The front hatch of our survey drone comes off for every battery change, and near its front corners it needs something to screw to. Design that piece; we use 300 a year, one on each side.

Hull and hatch are 1.5 mm ASA shells that meet edge to edge at a level seam, my datum. The hatch's M3 x 6 button screw sits 8 mm above the seam, square to the wall, with a 1 mm sealing washer under its head. Seen along the hull, the inner wall is widest at the seam. It comes in by 0.8 mm at the screw, 2.2 mm at 15 mm above the seam and 1.3 mm at 20 mm below it. Your piece stays on the hull when the hatch lifts away upward. Allow 50 N outward at the screw, and hundreds of openings. Batteries pass close by, so keep within 12 mm of the wall.

The piece has to hold on to the hull below the seam and offer a lasting thread above it. I make it a small block that follows the inner wall from 20 mm below the seam to 15 mm above, 16 mm long along the hull. The lower 20 mm gives about 320 mm² of glue face, so 50 N is a light load even with some peel.

It is printed in solid ASA, which bonds to the hull and expands with it. The curved section lies flat on the printer's bed. The layers then run up the lug and across it, and the screw's pull bends them along their length without parting them.

A plastic thread would wear out under hundreds of openings. A 4 mm hole, square to the wall, takes a melted-in M3 insert, 4 mm long. The block is about 7 mm deep at the screw, enough for the insert. The hole runs right through, so the screw's tip can't bottom.

CAD program (CadQuery, mm):

```python
"""Front hatch lug. Its origin lies at the screw, on the block's outer face and 8 mm above the seam; x points out of the hull, y up and z along the hull."""

import math
import cadquery as cq

BOND = 0.1
POD_ROWS = [(-215, -96, 96, -140, 28, (2.2, 3)), (-130, -108, 108, -143, 64, (2.2, 3)), (-30, -117, 117, -146, 94, (2.2, 3)),
            (90, -120, 120, -146, 110, (2.2, 3)), (200, -120, 120, -146, 111, (2.2, 3)), (350, -114, 114, -142, 94, (2.2, 2.9)),
            (470, -102, 102, -124, 74, (2.2, 2.7)), (690, -87, 87, -101, 58, (2.1, 2.5))]
POD_NOSE = 140
POD_WALL = 1.5
POD_DRAFT = 3
FRONT_LUG_Y, LUG_Z, LUG_W, LUG_T, INSERT_HOLE = 470, 8, 16, 6, 4


def pod_section(x, y0, y1, z0, z1, n, slope):
    """The outline across the pod, x along the hull: y0 to y1 wide at the seam, z0 to z1 high. n: 2 an ellipse, 3 full. Both halves lean in from the seam by slope, the draft."""
    y, half, edges = (y0 + y1) / 2, (y1 - y0) / 2, []
    for high, power in zip((z1, z0), n):
        lean = min(slope * abs(high), 0.6 * half)
        turns = [k * math.pi / 400 for k in range(401)]
        rise = [abs(math.sin(t)) ** (2 / power) if 0 < k < 400 else 0 for k, t in enumerate(turns)]
        fine = [cq.Vector(-y - (half - lean * r) * math.copysign(abs(math.cos(t)) ** (2 / power), math.cos(t)), x, high * r) for t, r in zip(turns, rise)]
        run = [0]
        for a, b in zip(fine, fine[1:]):
            run.append(run[-1] + (b - a).Length)
        points = [fine[0]]
        for k in range(1, 12):
            s = run[-1] * k / 12
            i = sum(length <= s for length in run) - 1
            points.append(fine[i] + (fine[i + 1] - fine[i]) * ((s - run[i]) / (run[i + 1] - run[i])))
        points.append(fine[-1])
        ways = [cq.Vector(lean, 0, way * high).normalized() * (run[-1] / 12) for way in (1, -1)]
        edges.append(cq.Edge.makeSpline(points, tangents=ways, parameters=list(range(13)), scale=False))
    return cq.Wire.assembleEdges(edges)


def dome(row, depth):
    """Rows that close the nose over depth."""
    x, y0, y1, z0, z1, n = row
    return [(x - depth * (1 - math.sqrt(1 - f * f)), y0 * f, y1 * f, z0 * f, z1 * f, n) for f in (1, 0.99, 0.97, 0.93, 0.87, 0.8, 0.7, 0.6, 0.5, 0.4, 0.3, 0.2, 0.12, 0.05)]


def even(rows, count=40):
    """Rows at even steps, on curves that pass through the given ones and never overshoot them."""
    plain = [(*r[:5], *r[5]) for r in rows]
    steps = [math.hypot(b[0] - a[0], max(abs(v - u) for u, v in zip(a[1:5], b[1:5]))) for a, b in zip(plain, plain[1:])]
    rates = [[(v - u) / h for u, v in zip(a, b)] for a, b, h in zip(plain, plain[1:], steps)]
    slopes = [rates[0], *([2 * p * q / (p + q) if p * q > 0 else 0 for p, q in zip(a, b)] for a, b in zip(rates, rates[1:])), rates[-1]]
    out = []
    for i in range(count):
        s, k = i * sum(steps) / (count - 1), 0
        while k < len(steps) - 1 and s > steps[k]:
            s, k = s - steps[k], k + 1
        t, h = s / steps[k], steps[k]
        r = [(1 + 2 * t) * (1 - t) ** 2 * a + t * (1 - t) ** 2 * h * p + t * t * (3 - 2 * t) * b + t * t * (t - 1) * h * q for a, b, p, q in zip(plain[k], plain[k + 1], slopes[k], slopes[k + 1])]
        out.append((*r[:5], (r[5], r[6])))
    return out


def slope(rows, k, i):
    """How fast column i changes along the hull at row k."""
    a, b = rows[max(k - 1, 0)], rows[min(k + 1, len(rows) - 1)]
    return (b[i] - a[i]) / (b[0] - a[0])


def pod_body(wall):
    """The room inside the pod's wall."""
    last = len(POD_ROWS) - 1
    rows = [(r[0] - wall * (k == last), *(r[i] + wall * math.hypot(1, slope(POD_ROWS, k, i)) * (1 if i % 2 else -1) for i in range(1, 5)), r[5]) for k, r in enumerate(POD_ROWS)]
    rows = even(rows[:-1] + dome(rows[-1], POD_NOSE - wall))
    drafts = [math.tan(math.radians(POD_DRAFT)) * min(math.hypot(1, slope(rows, k, 2)), 4) for k in range(len(rows))]
    return cq.Solid.makeLoft([pod_section(*r, draft) for r, draft in zip(rows, drafts)])


y = FRONT_LUG_Y
x0 = -LUG_T - 1
x1 = LUG_T
y0 = -28
y1 = 7

# The screw's place on the glue line, and the wall's normal there
body = pod_body(POD_WALL + 1.5 * BOND)
start = cq.Vector(0, y, LUG_Z)
ray = cq.Edge.makeLine(start, start + cq.Vector(200, 0, 0)).intersect(body)
screw = max(ray.Vertices(), key=lambda v: v.X).Center()
wall_face = min(body.Faces(), key=lambda f: f.distance(cq.Vertex.makeVertex(*screw.toTuple())))
normal = wall_face.normalAt(screw)
if normal.x < 0:
    normal = normal * -1

# The upright plane through the screw, square to the wall
out = cq.Vector(normal.x, normal.y, 0).normalized()
place = cq.Location(cq.Plane(origin=screw, xDir=out, normal=out.cross(cq.Vector(0, 0, 1))))

# The room inside the pod's glue line, in that plane and within a rectangle
window = cq.Face.makeFromWires(cq.Wire.makePolygon([cq.Vector(x0, y0), cq.Vector(x1, y0), cq.Vector(x1, y1), cq.Vector(x0, y1)], close=True))
section = window.intersect(body.moved(place.inverse)).Faces()[0]

block = cq.Workplane("XY").add(section.translate(cq.Vector(0, 0, -LUG_W / 2))).extrude(LUG_W)

# The insert's hole, along the wall's normal
hole_plane = cq.Plane(origin=(0, 0, 0), xDir=(0, 0, 1), normal=(math.hypot(normal.x, normal.y), normal.z, 0))
hole = cq.Workplane(hole_plane).cylinder(4 * LUG_T, INSERT_HOLE / 2)

result = block.cut(hole)
```
